Children must see a toy's turning head but never touch it, so a clear globe of 113 mm outside radius, centred 236 above the table, encloses it; this is its rear half, 50,000 a year. The front half meets it in a plane through the centre that leans back 16° at the top, with a step 1.6 deep between radii 110 and 111.8 and three bosses for 3 mm screws, 107.5 from the centre, at both sides and the top. Below, it stands on ribs at height 149.5 inside a rounded-square collar 167 across, a deck's rim 161 across comes down to 151.3 to hold it, the head sweeps up to 100 mm from the centre within this half, and a child may lean on top with 110 N.

Clear and tough at once means polycarbonate, moulded in polished steel. With a 2.5 mm wall the ball gives about 0.4 × 110 × 112 / (2350 × 2.5²) = 0.3 mm under the child's hand.

The mould opens square to the seam. The foot is therefore widest at the seam and narrows behind it, so that it draws.

A lip, 1.2 mm thick and 1.5 mm high, enters the front half's step and keeps the two spheres flush. The screws come from behind, where they are least seen. Each runs in a U-shaped channel, open to the outside and 8.4 mm wide, down to a 2.5 mm seat at the seam. The channels' inner faces stay 101.5 mm from the centre at the seam, clear of the head.

At the foot a flange, 4 mm wide and 1.8 mm thick, fills the space between ribs and deck, so the globe is held without a visible screw at its base.

The part in CadQuery (millimetres):

```python
"""Globe rear. The origin is the globe's centre, 236 above the table; Z points ahead, square to the seam, and Y down along the seam."""

import math
import cadquery as cq

DRAFT = 0.7
CLEAR = 3.3  # for the tapping screws in housings
HEIGHT, GLOBE_R, GLOBE_WALL = 349, 113, 2.5
GLOBE_Z = HEIGHT - GLOBE_R
SEAM_TILT = 16
GLOBE_SCREW_R, GLOBE_SCREW_AT, GLOBE_SEAT = 107.5, (0, 180, 270), 2.5
CHANNEL, CHANNEL_WALL = 8.4, 1.8
LIP, LIP_HIGH = 1.2, 1.5  # stepped seam
FOOT_HALF, FOOT_Z, FOOT_WIDEST_Y = 83.3, 149.5, 23
TAB_X, TAB_Y, TAB_THICK = (77, 82), 90.1, 1.8  # stub of the gate under the foot
FLANGE, FLANGE_THICK = 4, 1.8  # caught under the deck
COLLAR_FULL = 2.9
SEAM = cq.Plane(
    origin=(0, 0, GLOBE_Z),
    xDir=(1, 0, 0),
    normal=(0, math.cos(math.radians(SEAM_TILT)), math.sin(math.radians(SEAM_TILT))),
)


def polar(r, angle):
    return r * math.cos(math.radians(angle)), r * math.sin(math.radians(angle))


def ring(points, parts=8):
    """A smooth closed outline through the points, in equal parts."""
    p, step = [cq.Vector(*q) for q in points], len(points) // parts

    def at(k):
        return p[k % len(p)]

    def way(k):
        return ((at(k + 1) - at(k - 1)) * 8 - at(k + 2) + at(k - 2)) * (1 / 12)

    return cq.Wire.assembleEdges(
        [
            cq.Edge.makeSpline(
                [at(k + j) for j in range(step + 1)],
                tangents=[way(k), way(k + step)],
                parameters=[float(j) for j in range(step + 1)],
                scale=False,
            )
            for k in range(0, len(p), step)
        ]
    )


def squircle(half, full, count=56):
    """A rounded square in plan. full: 2 is an ellipse."""
    points = []
    for k in range(count):
        c, s = polar(1, 360 * k / count + 90)
        r = (abs(c / half) ** full + abs(s / half) ** full) ** (-1 / full)
        points.append((r * c, r * s))
    return points


def foot_plan(inset):
    """The globe's foot follows the collar, and is widest at the seam so that each half leaves its mould."""
    half = FOOT_HALF - inset
    widest = half * (1 - (FOOT_WIDEST_Y / half) ** COLLAR_FULL) ** (1 / COLLAR_FULL)
    return [
        (math.copysign(min(abs(x), widest - 0.02 * abs(y - FOOT_WIDEST_Y)), x), y)
        for x, y in squircle(half, COLLAR_FULL, 72)
    ]


def foot(inset, z0, z1):
    """The foot as a prism, in the frame of the seam."""
    outline = ring([(x, y, z0) for x, y in foot_plan(inset)])
    prism = cq.Solid.extrudeLinear(outline, [], cq.Vector(0, 0, z1 - z0))
    return cq.Workplane(obj=SEAM.toLocalCoords(prism))


def ball(r):
    return cq.Workplane("XY").sphere(r).rotate((0, 0, 0), (0, 0, 1), -45)


def globe_shell():
    """The rear half of the globe, cut level under its foot."""
    above_foot = cq.Workplane("XY", origin=(0, 0, FOOT_Z)).box(400, 400, 300, centered=(True, True, False))
    behind_seam = cq.Workplane("XY", origin=(0, 0, -200)).box(400, 400, 200, centered=(True, True, False))
    return (
        ball(GLOBE_R)
        .union(foot(0, FOOT_Z, GLOBE_Z - 40))
        .intersect(cq.Workplane(obj=SEAM.toLocalCoords(above_foot.val())))
        .cut(ball(GLOBE_R - GLOBE_WALL))
        .cut(foot(GLOBE_WALL, FOOT_Z + FLANGE_THICK, GLOBE_Z - 40))
        .intersect(behind_seam)
    )


def channels(wide, start, end, taper):
    """A U open to the outside at each screw of the globe."""
    us = cq.Workplane("XY", origin=(0, 0, start))
    for angle in GLOBE_SCREW_AT:
        us = us.pushPoints([polar(GLOBE_SCREW_R + 10, angle)]).slot2D(20 + wide, wide, angle)
    return us.extrude(end - start, taper=taper)


def seam_step(r0, r1, high):
    """The lip of the seam, which runs down to the foot."""
    return (
        cq.Workplane("YZ")
        .polyline([(r0, 0), (r1, 0), (r1 - 0.05, high), (r0 + 0.05, high)])
        .close()
        .revolve(360, (0, 0, 0), (0, 1, 0))
        .cut(cq.Workplane("XY", origin=(-150, 68, -1)).box(300, 82, 6, centered=False))
    )


part = globe_shell().cut(foot(GLOBE_WALL + FLANGE, FOOT_Z - 5, FOOT_Z + 5))
part = part.union(channels(CHANNEL + 2 * CHANNEL_WALL, 0, -55, -DRAFT).intersect(ball(GLOBE_R - 1)))
part = part.cut(channels(CHANNEL, -GLOBE_SEAT, -60, -DRAFT))

lip = seam_step(GLOBE_R - GLOBE_WALL, GLOBE_R - GLOBE_WALL + LIP, LIP_HIGH)
part = part.union(lip.cut(channels(CHANNEL + 2 * CHANNEL_WALL + 0.6, -1, 5, 0)))

screw_holes = (
    cq.Workplane("XY")
    .pushPoints([polar(GLOBE_SCREW_R, a) for a in GLOBE_SCREW_AT])
    .circle(CLEAR / 2)
    .extrude(-GLOBE_SEAT)
)
part = part.cut(screw_holes)

tab = cq.Workplane("XY", origin=(TAB_X[0], TAB_Y - 1.5, -TAB_THICK)).box(
    TAB_X[1] - TAB_X[0], 1.5, TAB_THICK, centered=False
)
result = part.union(tab)
```
